A crawler's wheel has a solid rubber tyre on a rim that is split at the wheel's mid-plane. This part is one side of that rim, and the same part must serve as either side. With four wheels a crawler and 200 crawlers a year, 1,600 are needed.

Measured from the axle and the mid-plane:
- The tyre's free bore is 124.2 mm. It is 54.4 mm wide over its beads and 55 mm overall. Both beads must be squeezed sideways, and the bore stretched a little, so that it doesn't slip.
- The hub has a 73 mm flange, a 32.8 mm pilot that stands 2.5 mm above it, and six M5 locknuts on a 60 mm circle. The flange and nuts must fit inside the rim.
- The tyre goes on without levers.
- Load is 27 N standing and 270 N in a knock. Drive torque peaks at 4 N·m.
- Wet grit; low mass.

A thin round shell in 1,600 pieces a year suits spinning, which needs only a mandrel. I use 5052-H32, 1.5 mm thick, and drill the screw holes in a jig.

The web lies at the mid-plane, so two parts meet back to back and the wheel screws clamp both to the hub. A 33 mm hole fits the pilot. At 4 N·m each of the six screws carries 4 / (6 x 0.03) = 22 N.

From a 113 mm well the wall rises over a cone to a 127 mm seat. The cone leads the part into the tyre, and the seat stretches the bore by 2.8 mm on diameter. The lips stand 52 mm apart inside when two parts meet, so they squeeze the beads by 2.4 mm in all. The well is 110 mm inside and clears flange and nuts.

The lip is 133 mm across. It turns out through a 3 mm inner radius, twice the wall, because a tighter one risks cracking as the lip is spun.

CAD program (build123d, mm):

```python
"""Rim. One half of the split rim. Two go back to back into the tyre, led in by their cones, and the wheel's screws clamp them."""

import math
from build123d import *

CLEAR = {2.5: 2.9, 3: 3.4, 4: 4.5, 5: 5.5, 6: 6.6}  # ISO 273 clearance holes
TYRE_W = 55
PILOT_D = 33
WHEEL_PCD, WHEEL_SCREWS = 60, 6
LIP_R, SEAT_R, RIM_WALL, WELL_R = 66.5, 63.5, 1.5, 56.5
WELL_Z, STEP_Z, STEP_BLEND, WEB_BLEND = 8.5, 15, 3, 3
LIP_BLEND, LIP_TRIM = 2 * RIM_WALL, 1  # the lip is spun to a full quarter round, since a tighter one cracks, and then trimmed
UP = (Align.CENTER, Align.CENTER, Align.MIN)


def outline(points, plane=Plane.XZ):
    """A face through corners (u, v) or, rounded, (u, v, radius)."""
    with BuildSketch(plane) as face:
        Polygon(*[p[:2] for p in points], align=None)
        for u, v, radius in (p for p in points if len(p) == 3):
            fillet(face.vertices().sort_by_distance((u, v, 0))[0], radius)
    return face.sketch


MOUTH_R, WELL_INNER_R = SEAT_R - RIM_WALL, WELL_R - RIM_WALL
STEP_SHIFT = RIM_WALL * math.tan(math.radians(22.5))  # keeps the wall even along the step
LIP_Z = TYRE_W / 2 - RIM_WALL
RIM_INSIDE = [(PILOT_D / 2, RIM_WALL), (WELL_INNER_R, RIM_WALL, WEB_BLEND), (WELL_INNER_R, WELL_Z + STEP_SHIFT, STEP_BLEND + RIM_WALL),
              (MOUTH_R, STEP_Z + STEP_SHIFT, STEP_BLEND), (MOUTH_R, TYRE_W / 2, LIP_BLEND + RIM_WALL), (LIP_R + LIP_TRIM, TYRE_W / 2)]
RIM_OUTSIDE = [(LIP_R + LIP_TRIM, LIP_Z), (SEAT_R, LIP_Z, LIP_BLEND), (SEAT_R, STEP_Z, STEP_BLEND + RIM_WALL), (WELL_R, WELL_Z, STEP_BLEND),
               (WELL_R, 0, WEB_BLEND + RIM_WALL), (PILOT_D / 2, 0)]

with BuildPart() as rim:
    revolve(outline(RIM_INSIDE + RIM_OUTSIDE), Axis.Z)
    Cylinder(LIP_R, TYRE_W, align=UP, mode=Mode.INTERSECT)
    with PolarLocations(WHEEL_PCD / 2, WHEEL_SCREWS):
        Hole(CLEAR[5] / 2)

result = rim.part
```
